Measured rearward from the stator's rear face, this end cap of a stepper motor, whose 57 mm square body steps in at the corners to 18.7 mm from both centre lines, behind the mounting holes, holds a 22 mm ball bearing from 1 to 8 mm with a spring washer 1.5 mm high behind it, and must centre on the stator's 35 H6 bore by a spigot that is true to the bearing's pocket within 0.025 mm; the rotor ends 2 mm inside the bore and can be pushed back 0.6 mm. An octagonal winding with its board, 18.5 to 25.7 mm to the flats, reaches back to 8.6 mm, and its 11 x 4.3 mm header passes out at radius 21.8 mm, 22.5° from straight down, to the right seen from the front; a drive tray seats at 11 mm, with a 26.4 mm opening on the axis and a 3.4 mm one 20 mm above. Seen from the front, with x to the right and y up, M3 screws enter 4.8 mm from the front at (25.5, 15.8) mm and its three quarter turns, and 5 mm from behind at (±25.5, ±15.8) mm; the bearing brings 18 N and the washer 41 N, assembly needs a guide pin through to the shaft's centre, and we build 20,000 a year.

Die-cast A380 forms the hub, winding room and openings in one shot. Turning then makes the stator face, the 1 mm spigot and the bearing pocket in one chucking, so spigot and pocket share an axis. The spigot's h6 fit can put it up to 0.016 mm off the bore's centre besides, in a rotor gap of 0.075 mm. The spigot stops 1 mm from the rotor, more than the 0.6 mm it can be pushed.

The pocket's floor lies only 1.5 mm inside the rear face. A 26 mm pilot, standing 1.5 mm proud, doubles the metal there to 3 mm and also centres the drive tray. A 3 mm peg above it sets the tray's angle. The 12 mm hole through the pilot admits the guide pin.

The header's slot is 13 mm wide, with a narrower bay on its outer side. Six tapped holes serve eight screws, as two of them take a front and a rear screw from opposite ends. The wall behind the winding is 2 mm.

CAD program (CadQuery, mm):

```python
"""Rear cap.

z runs from the cap's rear face toward the stator, whose rear face is at z = 11; y is up, and x is to the right seen from the front.
STACK_REAR, MOTOR_REAR and REAR_BEARING are measured from the motor's mounting face, and are negative toward the rear.
"""

import cadquery as cq
from math import cos, pi, radians, sin, sqrt, tan

FRAME = 57
STEP, STEP_R, EDGE_R = 18.7, 5, 1.5
FRONT_CAP_L = 10.5
REAR_CAP_L = 11
SHEET, STATOR_SHEETS = 0.5, 107
STACK_L = STATOR_SHEETS * SHEET
STACK_REAR = -FRONT_CAP_L - STACK_L
MOTOR_REAR = STACK_REAR - REAR_CAP_L
TIE_OUT, TIE_ALONG = 25.5, 15.8
BODY_THREAD = 3
POLES = 8
COIL_HEADER_ANGLE = 180 / POLES - 90
REAR_BEARING = -72
WAVE_GAP = 1.5
STOCK = 0.4  # left on the castings for turning
COIL_ROOM = 26.3
BACK_WALL = 2
HUB_R, HUB_CORE_R, HUB_CORE_DEPTH, HUB_RIB = 18.25, (13.1, 15.7), 5.5, 2
SPIGOT_D, SPIGOT_H, SPIGOT_L = 34.99, 1, 1.3
REAR_SPIGOT_LEAD = 0.3
POCKET_D = 22.01
POCKET_LEAD = 0.5
BACK_PILOT_D, BACK_PILOT_H, BACK_HOLE_D = 26, 1.5, 12
BACK_PEG_D, BACK_PEG = 3, (0, 20)  # clocks the tray on the rear cap's pilot
PLUG_SLOT_R, PLUG_SLOT_W, LATCH_SLOT_W = (18.75, 25, 26.6), 13, 5  # the coil header reaches through the rear cap and the tray
CAP_EDGE, ROOT_R = 0.4, 0.6


def turned(point, degrees):
    """A point (x, y, ...) turned about the origin."""
    x, y, *rest = point
    a = radians(degrees)
    return (x * cos(a) - y * sin(a), x * sin(a) + y * cos(a), *rest)


def quarters(*points):
    return [turned(p, 90 * k) for k in range(4) for p in points]


def both_sides(half):
    """An outline that is symmetric about its second axis, from its right half going up."""
    return half + [(-x, *rest) for x, *rest in reversed(half)]


TIE_HOLES = quarters((TIE_OUT, TIE_ALONG))
REAR_HOLES = [(a * TIE_OUT, b * TIE_ALONG) for a in (1, -1) for b in (1, -1)]
TAPPED_HOLES = REAR_HOLES + TIE_HOLES[1::2]


def outline(corners):
    """A wire through corners (x, y, radius)."""
    wire = cq.Wire.makePolygon([cq.Vector(x, y, 0) for x, y, _ in corners], close=True)
    for radius in sorted({c[2] for c in corners}):
        spots = [cq.Vector(x, y, 0) for x, y, r in corners if r == radius]
        wire = wire.fillet2D(radius, [v for v in wire.Vertices() if any((v.Center() - s).Length < 1e-4 for s in spots)])
    return wire


def drafted(wire, start, end, draft):
    """A prism from the height start to end that narrows by the draft angle."""
    return (
        cq.Workplane("XY", origin=(0, 0, start))
        .placeSketch(cq.Sketch().face(wire))
        .extrude(end - start, taper=draft)
    )


def drafted_disc(d, start, end, draft, at=(0, 0)):
    """A round boss from the height start to end that narrows by the draft angle."""
    length = abs(end - start)
    return cq.Workplane(obj=cq.Solid.makeCone(
        d / 2, d / 2 - length * tan(radians(draft)), length,
        cq.Vector(*at, start), cq.Vector(0, 0, 1 if end > start else -1),
    ))


def lathed(profile):
    """The solid that the corners (radius, z) sweep about z."""
    return cq.Workplane("XZ").polyline(profile).close().revolve(360, (0, 0, 0), (0, 1, 0))


def frame_corners():
    """The body's section: a square whose corners step in behind the mounting holes."""
    side = FRAME / 2
    return quarters((side, STEP, EDGE_R), (STEP, STEP, STEP_R), (STEP, side, EDGE_R))


def octagon(apothem, radius):
    return [turned((apothem, apothem * tan(pi / POLES), radius), k * 360 / POLES) for k in range(POLES)]


def sector(radii, rib, corner):
    """A ring sector between ribs that lie on the x and y axes."""
    inner, outer = radii
    side = rib / 2
    near, far = sqrt(inner**2 - side**2), sqrt(outer**2 - side**2)
    wire = (
        cq.Workplane("XY")
        .moveTo(near, side)
        .lineTo(far, side)
        .threePointArc((outer / sqrt(2), outer / sqrt(2)), (side, far))
        .lineTo(side, near)
        .threePointArc((inner / sqrt(2), inner / sqrt(2)), (near, side))
        .close()
        .val()
    )
    return wire.fillet2D(corner, wire.Vertices())


REAR_POCKET = REAR_BEARING - WAVE_GAP - MOTOR_REAR
CAP_END = REAR_CAP_L + SPIGOT_H


def plug_slot():
    """The way for the coil header, with room for its plug's latch."""
    inner, outer, latch = PLUG_SLOT_R
    half = [(PLUG_SLOT_W / 2, inner, 1.2), (PLUG_SLOT_W / 2, outer, 1.2), (LATCH_SLOT_W / 2, outer, 0.5), (LATCH_SLOT_W / 2, latch, 0.8)]
    return outline([turned(c, COIL_HEADER_ANGLE - 90) for c in both_sides(half)])


def rear_cap_casting():
    hub = drafted_disc(2 * HUB_R, BACK_WALL, CAP_END, 3)

    # The room for the end turns round the bearing hub
    room = (
        drafted(outline(octagon(COIL_ROOM, 2)), REAR_CAP_L + STOCK, BACK_WALL, 3.5)
        .cut(hub)
        .faces("<Z").edges().fillet(0.5)
    )

    # A cored room with a rounded floor
    core = (
        drafted(sector(HUB_CORE_R, HUB_RIB, 0.9), CAP_END, CAP_END - HUB_CORE_DEPTH, 4.1)
        .faces("<Z").edges().fillet(ROOT_R)
    )

    part = (
        drafted(outline(frame_corners()), CAP_EDGE, REAR_CAP_L + STOCK, 1.3)
        .union(drafted(outline(frame_corners()), CAP_EDGE, 0, 45))
        .union(drafted_disc(BACK_PILOT_D, 0, -BACK_PILOT_H, 5))
        .union(drafted_disc(BACK_PEG_D, 0, -BACK_PILOT_H, 5, BACK_PEG))
        .union(hub)
        .cut(room)
    )
    for k in range(4):
        part = part.cut(core.rotate((0, 0, 0), (0, 0, 1), 45 + 90 * k))
    return (
        part
        .cut(drafted_disc(BACK_HOLE_D, -BACK_PILOT_H, REAR_POCKET + STOCK, 5))
        .cut(drafted(plug_slot(), 0, BACK_WALL, 6))
    )


# What one chucking takes off: the stator face, the spigot and the bearing pocket
spigot, bore = SPIGOT_D / 2, POCKET_D / 2
stator_face = lathed([(HUB_R + 2, REAR_CAP_L), (FRAME, REAR_CAP_L), (FRAME, CAP_END), (HUB_R + 2, CAP_END)])
spigot_ring = lathed([
    (spigot, CAP_END - SPIGOT_L), (HUB_R + 1, CAP_END - SPIGOT_L), (HUB_R + 1, CAP_END),
    (spigot - REAR_SPIGOT_LEAD, CAP_END), (spigot, CAP_END - REAR_SPIGOT_LEAD),
])
bearing_pocket = lathed([
    (0, REAR_POCKET), (bore, REAR_POCKET), (bore, CAP_END - POCKET_LEAD),
    (bore + POCKET_LEAD, CAP_END), (0, CAP_END),
])

tapped_holes = (
    cq.Workplane("XY", origin=(0, 0, -BACK_PILOT_H))
    .pushPoints(TAPPED_HOLES)
    .circle(BODY_THREAD / 2)
    .extrude(BACK_PILOT_H + CAP_END)
)

result = (
    rear_cap_casting()
    .cut(stator_face)
    .cut(spigot_ring)
    .cut(bearing_pocket)
    .cut(tapped_holes)
)
```
